Each side of a robot's forearm has a belt drive that needs a cover against coolant mist, chips and knocks. One design should fit both sides, so count on 600 a year. Permanent moulds are out.

Datum is the wrist axis in the forearm's side face; x runs back along the forearm. The face is a rim 11 mm wide. Its outside follows a circle of 68 mm radius at x 0 and one of 55 mm at x 255, joined by straight lines. M4 threads lie in the middle of the rim: one at each end, at x −62.5 and 304.5, and pairs at (3, ±62), (130, ±56) and (258, ±49). A gasket, 0.8 mm when squeezed, lies between.

Under the cover, screw heads stand 10.5 mm above the face, at x 0 and at x 165 or 230, depending on the side. Fitters remove it often, with a plain hexagon key.

The cover is a shallow lid whose wall matches the forearm's rim. I sand cast it in A356, open side down over a core. Aluminium keeps weight off the wrist, and casting allows a thick rim under a thin roof.

The lid is 15 mm deep with a 4 mm roof, which leaves 11 mm inside. With the gasket that clears the screw heads by 11 + 0.8 − 10.5 = 1.3 mm. The outside has 2° of draft and an 8 mm rounding at its edge. A low round boss lies over the wrist axis.

Screws through the full depth would be long, so eight notches, 8 mm wide and open to the outside, bring the heads down to 6 mm above the joint.

The outline is symmetrical about its length, and so are the holes, so the same casting fits both sides. The rim is faced, to seal on the gasket.

CAD program (FreeCAD, mm):

```python
"""Side cover. z = 0 is its faced rim, on the gasket 0.8 mm off the forearm's side face; z points away from the forearm."""

import math
import FreeCAD as App
import Part
from FreeCAD import Vector

Z = Vector(0, 0, 1)
STOCK = 3
EDGE_BREAK = 0.5  # round the machined faces of castings, where a hand meets them
CLEAR = {3: 3.4, 4: 4.5, 5: 5.5, 6: 6.6, 8: 9, 10: 11, 12: 13.5}
SINK = {4: 8, 5: 10, 6: 11, 8: 15, 10: 18, 12: 20}  # counterbores
CHEEK_R, CHEEK_REAR, CHEEK_REAR_R = 68, 255, 55
CHEEK_RIM = 11
SIDE_COVER_DEEP, SIDE_COVER_WALL, SIDE_COVER_BOSS, SIDE_COVER_BOSS_R, SIDE_COVER_SEAT = 15, 4, 2.5, 48, 6


def tangents(circles):
    """The straight runs of a band laid anticlockwise round circles (x, y, r); a negative r is a hollow."""
    runs = []
    for (x0, y0, r0), (x1, y1, r1) in zip(circles, circles[1:] + circles[:1]):
        out = math.atan2(y1 - y0, x1 - x0) - math.acos((r0 - r1) / math.hypot(x1 - x0, y1 - y0))
        runs.append(((x0 + r0 * math.cos(out), y0 + r0 * math.sin(out)), (x1 + r1 * math.cos(out), y1 + r1 * math.sin(out))))
    return runs


def band(circles, z, grow=0):
    """The wire round that band of two circles along x, at height z."""
    circles = [(x, y, r + grow) for x, y, r in circles]
    (a, b), (c, d) = [(Vector(*p, z), Vector(*q, z)) for p, q in tangents(circles)]
    (x0, y0, r0), (x1, y1, r1) = circles
    return Part.Wire([
        Part.LineSegment(a, b).toShape(),
        Part.Arc(b, Vector(x1 + r1, y1, z), c).toShape(),
        Part.LineSegment(c, d).toShape(),
        Part.Arc(d, Vector(x0 - r0, y0, z), a).toShape(),
    ])


def lump(circles, bottom, top, edge, taper, grow=0):
    """A casting's body drawn from a band, with draft and rounded top edges."""
    shrink = (top - bottom) * math.tan(math.radians(taper))
    part = Part.makeLoft([band(circles, bottom, grow), band(circles, top, grow - shrink)], True, True)
    return part.makeFillet(edge, [e for e in part.Edges if e.CenterOfMass.z > top - 0.01])


CHEEK = [(0, 0, CHEEK_R), (CHEEK_REAR, 0, CHEEK_REAR_R)]


def cover_screws(inside=CHEEK_RIM / 2):
    """The screws' places round the rim, so far inside its outer edge, as (x, y)."""
    (a, b), _ = tangents([(x, z, r - inside) for x, z, r in CHEEK])
    row = [(a[0] + (b[0] - a[0]) * t, a[1] + (b[1] - a[1]) * t) for t in (0, 0.5, 1)]
    return [(inside - CHEEK_R, 0), *row, (CHEEK_REAR + CHEEK_REAR_R - inside, 0), *[(x, -z) for x, z in row[::-1]]]


SIDE_COVER_NOTCHES = list(zip(cover_screws(-SINK[4]), cover_screws()))  # from outside to each screw


def side_cover_body():
    top = SIDE_COVER_DEEP + SIDE_COVER_BOSS
    body = lump(CHEEK, -STOCK, SIDE_COVER_DEEP, edge=8, taper=2)
    boss = Part.makeCone(SIDE_COVER_BOSS_R + 2, SIDE_COVER_BOSS_R - 1, SIDE_COVER_BOSS + 1, Vector(0, 0, SIDE_COVER_DEEP - 1))
    boss = boss.makeFillet(2, [e for e in boss.Edges if e.CenterOfMass.z > top - 0.01])
    return body.fuse(boss).removeSplitter()


def side_cover_room():
    """The cored inside."""
    return lump(CHEEK, -STOCK, SIDE_COVER_DEEP - SIDE_COVER_WALL, edge=4, taper=3, grow=-CHEEK_RIM)


def notch(outside, screw):
    """The room for a screw's head, open to the outside."""
    outside, screw = Vector(*outside, SIDE_COVER_SEAT), Vector(*screw, SIDE_COVER_SEAT)
    r = SINK[4] / 2
    along = (outside - screw).normalize() * r
    side = Z.cross(along)
    wire = Part.Wire([
        Part.LineSegment(outside + side, screw + side).toShape(),
        Part.Arc(screw + side, screw - along, screw - side).toShape(),
        Part.LineSegment(screw - side, outside - side).toShape(),
        Part.LineSegment(outside - side, outside + side).toShape(),
    ])
    return Part.Face(wire).extrude(Z * SIDE_COVER_DEEP)


cover = side_cover_body().cut(side_cover_room())

# face the rim
cover = cover.cut(Part.makeBox(500, 200, 10, Vector(-100, -100, -10)))
rim = [f for f in cover.Faces if abs(f.CenterOfMass.z) < 0.01][0]
cover = cover.makeChamfer(EDGE_BREAK, rim.OuterWire.Edges)

for outside, screw in SIDE_COVER_NOTCHES:
    cover = cover.cut(notch(outside, screw))

# screw holes
for x, y in cover_screws():
    cover = cover.cut(Part.makeCylinder(CLEAR[4] / 2, SIDE_COVER_SEAT + 2, Vector(x, y, -1)))

result = cover
Part.show(result)
```
